This rib closes the inner end of the left wing. Datum: y aft from the aircraft's nose, z up from the wing's chord plane.

The wing section here runs from y = 410 to 698 and is 36 mm thick, with a 0.95 mm skin. Two joiner sleeves pass through, 20 mm in diameter at y = 483 and 12 mm at y = 602, both at z = 3 and tilted 1.5° to the wing. The 16 mm spar, a tube, starts at y = 507, z = 6.4 and sweeps 6.4° aft. A connector sits at y = 554, z = 6, with a 53 x 12.5 mm flange and screws 47 mm apart; it needs 0.65 mm of float all round. On top, at y = 552, z = 24.5, a latch plate 48 x 12 mm, sloping 4.5° down aft, needs a firm seat and holds by two screws 30 mm apart.

In a 4 g gust the main sleeve presses on the rib with about 0.35 kN. The pod's rib stands 0.7 mm away, square to the sleeves, as the connector is. A ring of foam tape on it, 61 x 21 mm outside, seals round the connector and needs a flat face here. Rain reaches the joint. Quantity: 200 a year.

Almost every feature here is a hole or a seat placed by a neighbour, and they lie at three angles. I print the rib in PA12, where that costs nothing extra, and paint it.

The body is about 8 mm thick. At the main sleeve that gives 350 N / (20 × 7.9 mm) = 2.2 MPa of bearing pressure, low for nylon. The sleeve bores are 20.3 and 12.3 mm, so the sleeves can be aligned before the glue sets.

Ahead of the main sleeve and behind the rear one little load passes. There I hollow the rib from the wing side, leaving a 1.8 mm face and a rim of about 2 mm for glue.

Around the connector the rib thickens to 14.5 mm, so its screws have depth, and the seat is 0.65 mm larger on every side to let it float. The latch's seat is a solid pad with two pilot holes.

Rain could enter the wing at three places. A rib that ended at y = 682 would leave a slot about 12 mm long and up to 3.5 mm high between the skins behind it, so this one runs on to y = 689, where it is still 1.1 mm thick. The slot left there, about 5 mm long and up to 1.5 mm high, is filled with thickened epoxy to the rib's 8 mm depth when the skins are bonded.

On top, the upper skin is cut out round the latch's pad, and a gap about 2 mm wide between them would be open to the wing. A ledge on the pad laps under the skin by about 3 mm, and the gap is filled on it with the same epoxy, flush with the skin.

The spar slides in through this rib, so its 16.2 mm bore is open at the face. Once the spar is bonded, its open end is plugged with the epoxy, flush with the face.

The part in CadQuery (millimetres):

```python
"""Left root rib."""

import math
import cadquery as cq

SIDES = (1, -1)  # upper and lower surface, or the connector's two screws
FAR = 1500
POD_WALL, WING_WALL = 1.1, 0.95  # as formed
BOND = 0.2  # glue line between a skin and what is bonded into it
WING = ((0, 410, 698, 36, 7, 0.4), (320, 441, 703, 32, 6.4, 0.4), (585, 476, 713, 28, 5.6, 0.4), (765, 505, 723, 25, 5, 0.4),
        (885, 537, 731, 22, 4.4, 0.4), (985, 573, 739, 18, 3.4, 0.4), (1050, 602, 745, 15, 2.6, 0.4),
        (1095, 636, 751, 12, 1.6, 0.4), (1122, 678, 755, 8, 0.7, 0.4), (1134, 735, 758, 4, 0, 0.4))
ROOT_X, WING_Z, DROOP = 115, 206, 1.5
JOINERS = [(483, 18), (602, 10)]
JOINER_Z = WING_Z + 3
ROOT_RIB_T, PLUG_Y, PLUG_Z = 8, 554, WING_Z + 6
RIB_WALL, RIB_POCKETS = 1.8, [(0, 468), (612, 668)]
PLUG_FLANGE, PLUG_BODY, PLUG_SCREWS, PLUG_SPACING, PLUG_BOSS, PLUG_FLOAT = (53, 12.5), (41.3, 10.7), 47, 6.8, 14.5, 0.65  # D-sub shell size B, and its room to float
LATCH_Y = 552
LATCH_Z = 230.5
LATCH_TILT = -4.5
LATCH_LENGTH = 48
LATCH_W = 13
LATCH_SCREWS = [(8.5, y) for y in (-15, 15)]
SPAR_ROOT, SPAR_TIP = cq.Vector(1, 507, 6.4), cq.Vector(980, 616, 3.4)
SPAR_D = 16


def row(rows, x):
    """The row at x, on curves that pass through the given rows and never overshoot them."""
    k = max(min(sum(r[0] <= x for r in rows), len(rows) - 1) - 1, 0)
    rate = lambda i: [(b - a) / (rows[i + 1][0] - rows[i][0]) for a, b in zip(rows[i], rows[i + 1])]
    lean = lambda i: rate(0) if i == 0 else rate(i - 1) if i == len(rows) - 1 else [2 * p * q / (p + q) if p * q > 0 else 0 for p, q in zip(rate(i - 1), rate(i))]
    h = rows[k + 1][0] - rows[k][0]
    t = (x - rows[k][0]) / h
    return [(1 + 2 * t) * (1 - t) ** 2 * a + t * (1 - t) ** 2 * h * p + t * t * (3 - 2 * t) * b + t * t * (t - 1) * h * q
            for a, b, p, q in zip(rows[k], rows[k + 1], lean(k), lean(k + 1))]


def ball(rows, x, radius):
    """Slices of a ball that rolls under the skin at station x, each with the row that it lies in."""
    return [(row(rows, x + radius * math.sin(a)), radius * math.cos(a)) for a in (k * math.pi / 16 for k in range(-8, 9))]


def foil_height(rows, x, y, side, inset):
    """How far the upper (1) or lower (-1) surface lies from the chord plane, inset under the skin: a NACA four-digit thickness on a cubic camber line."""
    def outside(at, _, lead, trail, thick, camber, edge):
        u = max((at - lead) / (trail - lead), 0)
        return thick * (1.4845 * u ** 0.5 - 0.63 * u - 1.758 * u ** 2 + 1.4215 * u ** 3 - 0.518 * u ** 4) + side * camber * 4 * u * (1 - u) * (1.3 - 0.6 * u) + edge * u

    return min(outside(y - r * math.sin(a), *section) - r * math.cos(a) for section, r in ball(rows, x, inset) for a in (k * math.pi / 32 for k in range(-6, 17)))


def foil_span(rows, x, inset, least):
    """The section's front and rear end, inset under the skin; it ends where it is as thick as least."""
    trail = row(rows, x)[2] - inset
    lead = max(section[1] + r for section, r in ball(rows, x, inset))
    low = (lead + trail) / 2
    for _ in range(20):
        y = (low + trail) / 2
        low, trail = (y, trail) if foil_height(rows, x, y, 1, inset) + foil_height(rows, x, y, -1, inset) > least else (low, y)
    return lead, trail


def foil_curve(rows, x, side, inset, lead, trail):
    spots = [lead + (trail - lead) * (k / 12) ** 2 for k in range(1, 13)]
    points = [cq.Vector(x, lead, 0)] + [cq.Vector(x, y, side * foil_height(rows, x, y, side, inset)) for y in spots]
    return cq.Edge.makeSpline(points, parameters=list(range(13)))


def foil_section(rows, x, inset):
    lead, trail = foil_span(rows, x, inset, 0.6)
    upper, lower = (foil_curve(rows, x, s, inset, lead, trail) for s in SIDES)
    a, b = upper.endPoint(), lower.endPoint()
    middle = (a + b) * 0.5 + cq.Vector(0, 0.3 * (a.z - b.z), 0)
    return cq.Wire.assembleEdges([upper, cq.Edge.makeThreePointArc(a, middle, b), lower])


def foil(rows, start, end, inset):
    """A wing from station start to end."""
    sections = [foil_section(rows, start + (end - start) * k / 3, inset) for k in range(4)]
    return cq.Workplane(obj=cq.Solid.makeLoft(sections))


ROOT_GAP = 0.7
# from the pod's frame to the wing's
IN_WING = cq.Location((0, 0, 0), (0, 1, 0), -DROOP) * cq.Location((-(ROOT_X + 0.6), 0, -WING_Z))
LATCH_AT = cq.Location((ROOT_X + 0.4, LATCH_Y, LATCH_Z), (1, 0, 0), LATCH_TILT)
ROOT_PLUG_AT = cq.Location(cq.Plane((ROOT_X + 0.3, PLUG_Y, PLUG_Z), (0, 1, 0), (1, 0, 0)))  # midway between the flanges, z toward the half that comes off


def make_left_root_rib():
    """A root rib, on the wing's side of the seam, with the latch's pad and the connector's seat"""
    latch = cq.Workplane(cq.Plane(IN_WING * LATCH_AT))
    plug = cq.Workplane(cq.Plane(IN_WING * ROOT_PLUG_AT))
    face = plug.workplane(offset=ROOT_GAP - 0.3)

    # The tail ends where it is about 1 mm thick. The slot behind it and the spar's open end are filled with thickened epoxy.
    rib = foil(WING, -1, ROOT_RIB_T, WING_WALL + BOND).intersect(
        cq.Workplane("XZ", origin=(0, WING[0][2] - 9, 0)).rect(FAR, FAR).extrude(FAR)
    )

    # pockets
    section = foil_section(WING, 0, POD_WALL + BOND + RIB_WALL)
    hollow = cq.Solid.extrudeLinear(section, [], cq.Vector(20, 0, 0))
    hollow = cq.Workplane(obj=hollow.moved(IN_WING * cq.Location((ROOT_X + ROOT_GAP + RIB_WALL, 0, WING_Z))))
    for y0, y1 in RIB_POCKETS:
        rib = rib.cut(hollow.intersect(cq.Workplane("XZ", origin=(0, y0, 0)).rect(FAR, FAR).extrude(y0 - y1)))

    # the latch's pad
    rib = rib.union(latch.moveTo(0.4, 0).rect(LATCH_W - 1.4, LATCH_LENGTH - 1, centered=(False, True)).extrude(-9))
    # a ledge under the edge of the upper skin's cut-out carries the epoxy that fills the gap round the pad
    rib = rib.union(
        latch.workplane(offset=-6).moveTo(4, 0).rect(LATCH_W, LATCH_LENGTH + 8, centered=(False, True)).extrude(2.2)
    )

    # the connector's block, and the face at the seam
    rib = rib.union(
        face.workplane(offset=4).moveTo(0, -7.5).rect(56, 16.5, centered=(True, False)).extrude(PLUG_BOSS - 4)
    )
    rib = rib.cut(face.rect(FAR, FAR).extrude(-20))

    # the seat of the D-sub connector
    flange = [size + 2 * PLUG_FLOAT for size in PLUG_FLANGE]
    shell = [size + 2 * PLUG_FLOAT for size in PLUG_BODY]
    rib = rib.cut(plug.workplane(offset=-2).rect(*flange).extrude(PLUG_SPACING / 2 + 3))
    rib = rib.cut(plug.rect(*shell).extrude(20))
    rib = rib.cut(plug.pushPoints([(s * PLUG_SCREWS / 2, 0) for s in SIDES]).circle(1.7 / 2).extrude(PLUG_BOSS - 1))

    # joiners, latch screws and spar
    for y, d in JOINERS:
        rib = rib.cut(plug.moveTo(y - PLUG_Y, JOINER_Z - PLUG_Z).circle((d + 2.3) / 2).extrude(30, both=True))
    rib = rib.cut(latch.pushPoints(LATCH_SCREWS).circle(2.3 / 2).extrude(-8.5))
    way = (SPAR_TIP - SPAR_ROOT).normalized()
    return rib.cut(cq.Workplane(obj=cq.Solid.makeCylinder((SPAR_D + 0.2) / 2, 25, SPAR_ROOT - way * 5, way)))


result = make_left_root_rib()
```
